- Carries one finger of a three-jaw gripper and slides radially, 6 mm inward from open. Three per gripper, 1,800 a year.
- Datum: the guide's floor and the gripper's axis, jaw open.
- Guide, hard-anodised aluminium: foot slot 20 wide and 6 high, neck slot 10 wide above it, its lower edges bevelled 0.4, from radius 12.5 to 42.5. The tip may reach radius 45.
- Drive: a T-hook 6 wide and 2.4 thick on a stem 2.6 wide and 3.1 long with 0.5 root radii. Its back leans inward at 52° to the floor and passes radius 17 at height 7.98. The hook is 5.6 high, moves 7.68 down, and enters from above at assembly.
- Cover: underside at 14, 1 thick, open from radius 13.2 outward over a width of 11.2.
- Finger: seat at 17.5, M5 screws at radii 38 and 24.5, a 10 mm slot 2 deep over the jaw, a bevelled key 4.5 wide and under 2 high at radius 31.25.
- Loads: 303 N radially, 20 above the seat; 668 N from the hook.
- Greased, light dust.

A finger pushing 20 mm above its seat tips the jaw, so the foot is nearly as wide as its slot, 19.7 mm, and its upper and lower faces take the moment. Foot height and neck width are each 0.07 mm under the guide.

I mill it from 16MnCr5, case-harden it and grind the sliding faces. Reliefs 0.4 mm deep at the neck's root give the wheel room to run out.

At 1,800 a year the slanted T-slot is broached before hardening, which is cheaper than wire-cutting afterwards. It is 6.6 mm wide and 2.5 mm thick, so the hook has 0.1 mm of play. The 4 mm mouth clears the stem's radii and leaves 1 mm of bearing under each shoulder. A funnel at the top guides the hook in.

The inner end is only 13.7 mm high and passes under the cover. Outside it stand two 9 mm bosses with the M5 threads, and the 4.5 mm gap between them takes the finger's key. A 20° ramp on the foot leads it under the guide's roof.

The model, in OpenSCAD:

```openscad
/* Jaw. Its origin is the middle of the lower edge of its tip: open, at radius 42.5 and 0.035 above the guide's floor. x points outward, z up. */

$fn = 96;
eps = 0.01;

STROKE = 6; // of each jaw
WEDGE_ANGLE = 52; // from the jaw's path; keeps the rated grip up to a friction of 0.15, with 45 N of seal drag
SLOPE = tan(WEDGE_ANGLE);
PISTON_STROKE = STROKE * SLOPE;
EDGE = 0.4;
STEP_FILLET = 0.5;
MOUTH = 0.2; // chamfer at a hole's mouth
DRILL_POINT = 140;
FINGER_THREAD = [5, 0.8, 8, 10.5]; // M5
BODY_H = 50.5;
CORNER_D = 85;
GUIDE_DEPTH = 14;
GUIDE_Z = BODY_H - GUIDE_DEPTH;
NECK_W = 10;
FOOT_W = 20;
FOOT_H = 6;
GUIDE_PLAY = 0.07; // hard anodising takes up 0.03
FOOT_SIDE_PLAY = 0.3;
JAW_REACH = CORNER_D / 2; // open, the tip is flush with the guide's outer end
JAW_H = 17.5;
JAW_L = 33.5; // inner end
JAW_W = NECK_W - GUIDE_PLAY;
JAW_FOOT_W = FOOT_W - FOOT_SIDE_PLAY;
JAW_FOOT_H = FOOT_H - GUIDE_PLAY;
JAW_Z = GUIDE_Z + GUIDE_PLAY / 2;
NOSE_H = 13.7; // the low inner end, which passes under the cover
BOSS_L = 9;
GAP_L = 4.5;
GAP_DEPTH = 2;
BOSSES_L = 2 * BOSS_L + GAP_L;
FINGER_HOLES = [-BOSS_L / 2, BOSS_L / 2 - BOSSES_L];
FOOT_CORNER = 1;
FOOT_LEAD = 0.5; // ramp on top of the foot's inner end, which leads it under the guide's roof
FOOT_LEAD_ANGLE = 20;
GRIND_STOCK = 0.1;
WHEEL_GAP = 0.2; // the wheel that grinds the top of the foot stays off the neck
RELIEF_H = 1; // grinding relief at the root of the neck
RELIEF_DEPTH = 0.4;
RELIEF_Z = JAW_FOOT_H + GRIND_STOCK;
WEDGE_GAP = 0.3; // between the guide's floor and the hook when shut
WEDGE_Z = GUIDE_Z + WEDGE_GAP + PISTON_STROKE;
HOOK_R = 17; // where the back of a hook meets the plane of its underside
HOOK_T = 2.4;
HOOK_PLAY = 0.1; // broached before hardening instead of wire-cut after it; the hook is ground to suit
SLOT_R = 0.3;
SLOT_W = 6.6;
SLOT_MOUTH = 4;
LIP_T = 2.5; // the lips stay clear of the stem's radii
FUNNEL_L = 3.4; // lead-in round the slot's upper end
FUNNEL_DEPTH = 0.6;
JAW_HOOK = [HOOK_R - JAW_REACH, WEDGE_Z - JAW_Z]; // where the back of the hook meets the plane of its underside, from the jaw's origin

function point_length(d) = d / 2 / tan(DRILL_POINT / 2);

// Where, at the height z of a jaw, the plane lies that is so deep inside the back of the hook.
function slope_x(z, depth) = JAW_HOOK[0] - (z - JAW_HOOK[1]) / SLOPE - depth / sin(WEDGE_ANGLE);

FOOT_TIP = [slope_x(JAW_FOOT_H - FOOT_LEAD, HOOK_T + LIP_T), JAW_FOOT_H - FOOT_LEAD]; // where the foot's ramp meets the jaw's slanted face
FUNNEL_X = slope_x(NOSE_H, 0) + EDGE - FUNNEL_L / 2;
FUNNEL_W = SLOT_W + 2 * EDGE;

// What drill, chamfer and tap or reamer take away, down from z = 0.
module blind_hole(sizes, mouth = MOUTH) {
    d = sizes[0];
    depth = sizes[2];
    drilled = sizes[3];
    core = (d - sizes[1]) / 2;
    rotate_extrude()
        polygon([
            [0, eps], [d / 2 + mouth, eps], [d / 2 + mouth, 0], [d / 2, -mouth], [d / 2, -depth],
            [core, -depth], [core, -drilled], [0, -drilled - point_length(2 * core)]
        ]);
}

// Square to the slope, through the back of the hook: x runs across, y into the wedge.
module hook_plane()
    translate([JAW_HOOK[0], 0, JAW_HOOK[1]])
        rotate([0, WEDGE_ANGLE - 90, 0])
            rotate([0, 0, 90])
                children();

// Extrudes a cross-section, drawn in y and z, past both ends of the jaw.
module along_jaw()
    translate([-JAW_L - 1, 0, 0])
        rotate([90, 0, 90])
            linear_extrude(JAW_L + 2)
                children();

// Foot, with the corners of its tip bevelled
module foot() {
    w = JAW_FOOT_W / 2;
    difference() {
        intersection() {
            linear_extrude(JAW_FOOT_H)
                polygon([
                    [-JAW_L, -w], [-FOOT_CORNER, -w], [0, FOOT_CORNER - w],
                    [0, w - FOOT_CORNER], [-FOOT_CORNER, w], [-JAW_L, w]
                ]);
            along_jaw()
                polygon([
                    [EDGE - w, 0], [w - EDGE, 0], [w, EDGE], [w, JAW_FOOT_H - EDGE],
                    [w - EDGE, JAW_FOOT_H], [EDGE - w, JAW_FOOT_H], [-w, JAW_FOOT_H - EDGE], [-w, EDGE]
                ]);
        }
        // Lead-in for the guide on top of the foot
        translate([FOOT_TIP[0], 0, FOOT_TIP[1]])
            rotate([0, -FOOT_LEAD_ANGLE, 0])
                translate([-FOOT_H / 2, -FOOT_W / 2, 0])
                    cube([FOOT_H, FOOT_W, 2 * FOOT_LEAD]);
    }
}

module neck_section() {
    w = JAW_W / 2;
    top = EDGE + eps;
    difference() {
        union() {
            polygon([
                [-w, 0], [w, 0], [w, JAW_H - EDGE], [w - top, JAW_H + eps],
                [top - w, JAW_H + eps], [-w, JAW_H - EDGE]
            ]);
            translate([-w - WHEEL_GAP, 0])
                square([JAW_W + 2 * WHEEL_GAP, RELIEF_Z]);
        }
        for (side = [-1, 1])
            translate([side * w, RELIEF_Z + RELIEF_H / 2])
                square([2 * RELIEF_DEPTH, RELIEF_H], center = true);
    }
}

module neck_side() {
    gap_end = -BOSS_L - GAP_L;
    offset(r = -STEP_FILLET)
        offset(delta = STEP_FILLET)
            polygon([
                [0, 0], [0, JAW_H - EDGE], [-EDGE, JAW_H],
                [EDGE - BOSS_L, JAW_H], [-BOSS_L, JAW_H - EDGE], [-BOSS_L, JAW_H - GAP_DEPTH],
                [gap_end, JAW_H - GAP_DEPTH], [gap_end, JAW_H - EDGE], [gap_end - EDGE, JAW_H],
                [EDGE - BOSSES_L, JAW_H], [-BOSSES_L, JAW_H - EDGE], [-BOSSES_L, NOSE_H],
                [-JAW_L, NOSE_H], [-JAW_L, 0]
            ]);
}

// Neck and bosses
module neck()
    intersection() {
        along_jaw() neck_section();
        rotate([90, 0, 0])
            linear_extrude(2 * NECK_W, center = true)
                neck_side();
    }

// Slanted inner face with the T-slot for the wedge's hook
module slanted_face()
    hook_plane()
        linear_extrude(2 * JAW_L, center = true) {
            translate([0, HOOK_T / 2])
                offset(r = SLOT_R)
                    square([SLOT_W - 2 * SLOT_R, HOOK_T + HOOK_PLAY - 2 * SLOT_R], center = true);
            translate([-SLOT_MOUTH / 2, 0])
                square([SLOT_MOUTH, HOOK_T + LIP_T + eps]);
            translate([-FOOT_W, HOOK_T + LIP_T])
                square([2 * FOOT_W, JAW_H]);
        }

// Lead-in for the guide at the sides of the neck
module nose_chamfers()
    for (side = [0, 1])
        mirror([0, side, 0])
            translate([-JAW_L, -JAW_W / 2, NOSE_H / 2])
                linear_extrude(JAW_H)
                    polygon([[-eps, -eps], [EDGE + eps, -eps], [-eps, EDGE + eps]]);

// Lead-in for the hook
module funnel() {
    r = FUNNEL_DEPTH + MOUTH;
    translate([FUNNEL_X, 0, NOSE_H - FUNNEL_DEPTH])
        hull()
            for (x = [-1, 1], y = [-1, 1])
                translate([x * (FUNNEL_L / 2 - r), y * (FUNNEL_W / 2 - r), 0])
                    cylinder(h = FUNNEL_DEPTH + eps, r1 = MOUTH, r2 = r + eps);
}

difference() {
    union() {
        foot();
        neck();
    }
    for (x = FINGER_HOLES)
        translate([x, 0, JAW_H])
            blind_hole(FINGER_THREAD);
    slanted_face();
    nose_chamfers();
    funnel();
}
```
